Under the top plate of a robot's strut tower hangs a sheet-metal box with the safety relay and a radio router. Two of these parts carry it.

- Top plate: 10 mm thick, with a 6.6 mm hole for each part.
- Box roof: 2 mm sheet, 94 mm below the plate's underside, with matching 6.6 mm holes. The two holes are 70 mm apart.
- Between them, on the roof, sits a cable grommet with a 42 mm flange. Its centre is 35.5 mm from each part's axis.
- Allow 3 kg for the box with its contents; its middle lies 180 mm below the plate. Allow 1 g sideways.
- A cable bundle is tied along one of the two.
- Four are needed a year.

Hanging 3 kg is easy; keeping the box from swinging sets the shape. At 1 g sideways it pulls with 30 N at 180 mm, about 5 N m over both parts.

I use a plain length of 24 mm round bar, sawn square to 94 mm. The wide end faces resist the swing. An M6 screw tightened to only 4 kN keeps a 24 mm face fully shut up to 4 kN × 24 mm / 8 = 12 N m. The bar still leaves 2.5 mm beside the grommet's flange.

Each end has an M6 thread in a 14 mm deep hole. A 20 mm screw through the plate and a 12 mm screw through the roof both reach 10 mm into it, so neither bottoms. The round side also gives the cable tie a smooth seat.

6061 bar saws and taps well, and there is nothing else to machine.

CAD program (CadQuery, mm):

```python
"""Box hanger."""

import cadquery as cq

CROWN_Z = 762
BOX_Z = (497, 668)
HANGER_D = 24

length = CROWN_Z - BOX_Z[1]
hanger = (
    cq.Workplane("XY")
    .circle(HANGER_D / 2)
    .extrude(length)
    .faces("<Z")
    .workplane()
    .hole(6, 14)
    .faces(">Z")
    .workplane()
    .hole(6, 14)
)

result = hanger
```
